- Joins a petrol engine and its flanged-on pump to four rubber mounts on a field machine.
- Datum: the engine's centre; y runs along the crankshaft.
- Engine feet: four holes for M10, 204 mm apart in x and 100 mm in y. The feet are 15 mm thick, and the base measures 236 x 144 mm.
- Mounts: 50 mm in diameter, with an M10 thread 15 mm deep in the top, 180 mm apart in x and 280 mm in y.
- Engine and pump weigh 39 kg. The pump hangs out to 315 mm along y. Allow three times the weight for jolts.
- The shelf below ends at x = -122; the part must not overhang it.
- Vibration at 3600 rpm, fuel and oil drips, rain.
- The engine must come off from above. Ten a year.

The feet are only 100 mm apart along the crankshaft, while the mounts stand 280 mm apart to steady the overhung pump. A plate has to bridge 90 mm at each end.

Three times 39 kg is 1150 N. The pump puts up to two thirds of that on its own end, which over 90 mm gives 69 N m. Across the 240 mm plate, less two holes, a thickness of 10 mm leaves about 19 MPa. Strength would allow less, but the feet's holes are tapped M10 and need 10 mm of thread. With threads in the plate, the engine unscrews from above, and nobody has to hold nuts over the shelf.

The mounts' screws drop through 11 mm holes and lie clear of the engine's base. The plate is 240 × 340 mm, so it covers each 50 mm mount with 5 mm to spare, and its edge stays 2 mm inside the shelf's. It is laser-cut, tapped and powder coated, with the threads masked.

The part in FreeCAD (millimetres):

```python
"""Engine bed."""

import FreeCAD as App
import Part
from FreeCAD import Vector

BOTH = (-1, 1)
CLEAR = {3: 3.4, 4: 4.5, 5: 5.5, 6: 6.6, 8: 9, 10: 11, 12: 13.5, 14: 15.5}
MOUNTS = (180, 280)
ENGINE_FEET = (204, 100)
ENGINE_BED_T = 10


def grid(dx, dy, x=0, y=0):
    """The corners of a rectangle about x, y."""
    return [(x + i * dx / 2, y + j * dy / 2) for i in BOTH for j in BOTH]


def holes(d, *centres):
    return [Part.makeCylinder(d / 2, ENGINE_BED_T + 2, Vector(x, y, -ENGINE_BED_T / 2 - 1))
            for x, y in centres]


def make_engine_bed():
    width, length = MOUNTS[0] + 60, MOUNTS[1] + 60
    plate = Part.makeBox(width, length, ENGINE_BED_T,
                         Vector(-width / 2, -length / 2, -ENGINE_BED_T / 2))
    corners = [e for e in plate.Edges if abs(e.Length - ENGINE_BED_T) < 1e-6]
    plate = plate.makeFillet(20, corners)
    return plate.cut(holes(CLEAR[10], *grid(*MOUNTS)) + holes(10, *grid(*ENGINE_FEET)))


result = make_engine_bed()
Part.show(result)
```
